Design the fastener that joins four 5 mm layers of a construction toy and also serves as its wheel axle. From the seat of its head, the first 15 mm hold either three layers or a free-running wheel with a 24 mm bore; the last layer, from 15 to 20 mm, has a 24 mm bore that may open to 24.1 mm, with a 0.4 mm lead-in at 45° at each mouth, and 5 mm are free behind it, but for twelve 4.5 mm studs, 2.5 mm high on a 32 mm circle, that may stand round the bore. A wheel loads the pin with 54 N, about 8 mm from that last layer. Beside the head, a rail's edge passes 20.9 mm from the axis. A four-year-old must push it in and free it again with under 30 N and no tool, many times over; it may not fit a 31.7 mm small-parts cylinder, and finger-sized holes need walls of at least 1.6 mm. 50,000 a year.

Repeated snapping by hand points to PP, moulded with two slides that release the bead.

The 41 mm head is too wide for the small-parts cylinder and clears the rail by 0.4 mm. The shank is 23.7 mm, so a wheel turns freely. Inside the last layer it swells to 23.95 mm, which keeps the axle square.

Four fingers, 13.5 mm long, end in a 24.6 mm bead that stands 0.3 mm over the bore on each side. Its back slopes at 40° to the axis. I estimate 22 N to push it in and 68 to 85 N of hold, both to be tested. The tip stands 4 mm out behind the last layer.

A recess in the head, 23.6 mm across and 2.5 mm deep, presses over another pin's tip and draws its beads in, so any loose pin frees the next. The 9 mm centre hole goes through a 1.7 mm floor. The head also has a 16 mm square socket, four slits and twelve 4.7 mm holes, which let it pass over the studs round another pin's tip.

The part in FreeCAD (millimetres):

```python
"""Long pin."""

import FreeCAD as App
import Part
from FreeCAD import Vector
from math import atan2, cos, pi, radians, sin, sqrt, tan

WIDTH = 41  # strips, pin heads, hubs and nuts
LAYER = 5
BORE = 24
HOLE_CIRCLE = 32
HOLES = 12
STEP = 360 / HOLES
HOLE = 4.7
LEAD_IN = 0.4
EDGE = 0.4
HOLE_EDGE = 0.25  # mouths of the holes in pin heads and nuts
DRAFT = 1
BORE_DRAFT = 0.75
LONG = 4  # layers gripped
SHANK = 23.7  # runs in the bore with 0.3 of play
LAND = 23.95  # the fingers fill the last layer's bore, so that an axle stands square and the beads catch evenly
SHANK_BORE = 20
SHANK_ROOT = 0.3
BEAD = 24.6  # stands 0.3 over the bore; no finger stays bent once its pin is home
BEAD_RAMP = 40  # degrees from the axis
TIP = 4
TIP_EDGE = 1
FINGERS = 4
FINGER_LENGTH = 13.5
FINGER_GAP = 2.4
GAP_ROOT = 1
RECESS = 23.6  # squeezes a tip 0.2 a side further than the bore does
RECESS_DEPTH = 2.5
SOCKET = 16
SOCKET_CORNER = 1.2
SOCKET_DEPTH = 7.5
SOCKET_WALL = 1
SOCKET_FLOOR = 1.7  # toy rules bar a finger-sized hole in a wall under 1.6
SOCKET_RIM = 0.8  # the floor thins to this at the shank
SLIT_END = 0.4
CENTRE_HOLE = 9
SLIT_CIRCLE = 20.9
RECESS_FLOOR = LAYER - RECESS_DEPTH
SOCKET_BACK = LAYER - SOCKET_DEPTH - SOCKET_FLOOR
SHANK_FLOOR = LAYER - SOCKET_DEPTH - SOCKET_RIM
ORIGIN = Vector(0, 0, 0)
Z = Vector(0, 0, 1)


def lean(height, angle=DRAFT):
    """How far a drafted wall moves over its height."""
    return height * tan(radians(angle))


def around(shape, count, start=0):
    """Copies of a shape, evenly spaced around the z axis."""
    return [shape.rotated(ORIGIN, Z, start + k * 360 / count) for k in range(count)]


def rims(shape, radius, z):
    """The circular edges of this radius at this height."""
    return [e for e in shape.Edges if isinstance(e.Curve, Part.Circle)
            and abs(e.Curve.Radius - radius) < 0.01 and abs(e.Curve.Center.z - z) < 0.01]


def drafted(profile, depth, angle):
    """A tool that narrows from a flat profile downward."""
    end = profile.makeOffset2D(-lean(depth, angle), join=2)
    end.translate(Vector(0, 0, -depth))
    return Part.makeLoft([profile, end], True, True)


def hole_ring(depth, start=0, edge=0):
    """A ring of twelve small holes, from their mouths at z = 0 upward; edge breaks each mouth."""
    mouth = HOLE / 2 + lean(depth, BORE_DRAFT)
    place = Vector(HOLE_CIRCLE / 2, 0, 0)
    hole = Part.makeCone(mouth, HOLE / 2, depth, place)
    if edge:
        hole = hole.fuse(Part.makeCone(mouth + edge, mouth - edge, 2 * edge, place))
    return Part.makeCompound(around(hole, HOLES, start))


def pin_section(layers):
    """Half a cut through a pin that grips so many layers, with sharp corners; z = 0 is the underside of its head."""
    grip = layers * LAYER
    end, last_layer, inside = -grip - TIP, LAYER - grip, SHANK_BORE / 2
    seat = -grip + LEAD_IN  # where the bead's back is as wide as the bore
    ramp = seat + lean((BORE - LAND) / 2, 90 - BEAD_RAMP)
    crest = seat - lean((BEAD - BORE) / 2, 90 - BEAD_RAMP)
    points = [(CENTRE_HOLE / 2, RECESS_FLOOR), (CENTRE_HOLE / 2, SOCKET_BACK), (SOCKET / 2, SOCKET_BACK), (SOCKET / 2 + SOCKET_RIM, SHANK_FLOOR),
              (inside, SHANK_FLOOR), (inside + lean(SHANK_FLOOR - end, BORE_DRAFT), end),
              (BEAD / 2, end), (BEAD / 2, crest), (LAND / 2, ramp), (LAND / 2, last_layer - LEAD_IN), (SHANK / 2, last_layer), (SHANK / 2, 0),
              (WIDTH / 2 - LEAD_IN, 0), (WIDTH / 2, LEAD_IN), (WIDTH / 2 - lean(LAYER - LEAD_IN), LAYER),
              (RECESS / 2 + lean(RECESS_DEPTH), LAYER), (RECESS / 2, RECESS_FLOOR)]
    return Part.Face(Part.makePolygon([Vector(x, 0, z) for x, z in points + points[:1]]))


def pin_blank(layers):
    """A pin's head, shank and bead, before socket, gaps and holes."""
    blank = pin_section(layers).revolve(ORIGIN, Z, 360)
    blank = blank.makeFillet(EDGE, rims(blank, WIDTH / 2 - lean(LAYER - LEAD_IN), LAYER)
                             + rims(blank, RECESS / 2 + lean(RECESS_DEPTH), LAYER))
    blank = blank.makeFillet(TIP_EDGE, rims(blank, BEAD / 2, -layers * LAYER - TIP))
    blank = blank.makeFillet(SHANK_ROOT, rims(blank, SHANK / 2, 0))
    return blank.makeFillet(SHANK_ROOT, rims(blank, RECESS / 2, RECESS_FLOOR))


def socket_profile():
    """The socket's rounded square, at the recess floor."""
    side = SOCKET / 2
    straight = side - SOCKET_CORNER
    middle = straight + SOCKET_CORNER * cos(pi / 4)
    wall = Part.LineSegment(Vector(side, -straight, RECESS_FLOOR), Vector(side, straight, RECESS_FLOOR)).toShape()
    corner = Part.Arc(Vector(side, straight, RECESS_FLOOR), Vector(middle, middle, RECESS_FLOOR),
                      Vector(straight, side, RECESS_FLOOR)).toShape()
    edges = []
    for k in range(4):
        edges += [wall.rotated(ORIGIN, Z, k * 90), corner.rotated(ORIGIN, Z, k * 90)]
    return Part.Wire(edges)


def slit_profile():
    """The slit on the +x side, at the recess floor: a segment of a circle with rounded ends."""
    radius = SLIT_CIRCLE / 2
    flat = SOCKET / 2 + SOCKET_WALL
    x = flat + SLIT_END  # centre of an end's rounding
    y = sqrt((radius - SLIT_END) ** 2 - x ** 2)
    angle = atan2(y, x)
    middle = (angle + pi) / 2
    arc_x, arc_y = radius * cos(angle), radius * sin(angle)
    mid_x, mid_y = x + SLIT_END * cos(middle), y + SLIT_END * sin(middle)

    def at(px, py):
        return Vector(px, py, RECESS_FLOOR)

    return Part.Wire([
        Part.Arc(at(arc_x, -arc_y), at(radius, 0), at(arc_x, arc_y)).toShape(),
        Part.Arc(at(arc_x, arc_y), at(mid_x, mid_y), at(flat, y)).toShape(),
        Part.LineSegment(at(flat, y), at(flat, -y)).toShape(),
        Part.Arc(at(flat, -y), at(mid_x, -mid_y), at(arc_x, -arc_y)).toShape(),
    ])


def finger_gap(layers):
    """The gap on the +x side, round at its root."""
    x = SOCKET / 2 + SOCKET_WALL
    bottom = -layers * LAYER - TIP
    top = bottom + FINGER_LENGTH
    wide = FINGER_GAP / 2
    narrow = wide - lean(FINGER_LENGTH, BORE_DRAFT)
    outline = Part.makePolygon([Vector(x, -wide, bottom), Vector(x, wide, bottom), Vector(x, narrow, top),
                                Vector(x, -narrow, top), Vector(x, -wide, bottom)])
    gap = Part.Face(outline).extrude(Vector(LAYER, 0, 0))
    roots = [e for e in gap.Edges if abs(e.CenterOfMass.z - top) < 0.01 and e.BoundBox.XLength > LAYER / 2]
    return gap.makeFillet(GAP_ROOT, roots)


layers = LONG

pin = pin_blank(layers)
# square socket
pin = pin.cut(drafted(socket_profile(), SOCKET_DEPTH - RECESS_DEPTH, DRAFT))
pin = pin.makeChamfer(HOLE_EDGE, rims(pin, CENTRE_HOLE / 2, LAYER - SOCKET_DEPTH))
# between the socket's walls and the shank
pin = pin.cut(around(drafted(slit_profile(), RECESS_FLOOR - SHANK_FLOOR, BORE_DRAFT), 4))
# gaps between the fingers, round at their roots
pin = pin.cut(around(finger_gap(layers), FINGERS, 180 / FINGERS))
pin = pin.cut(hole_ring(LAYER, STEP / 2, HOLE_EDGE).mirror(Vector(0, 0, LAYER / 2), Z))

result = pin
Part.show(result)
```
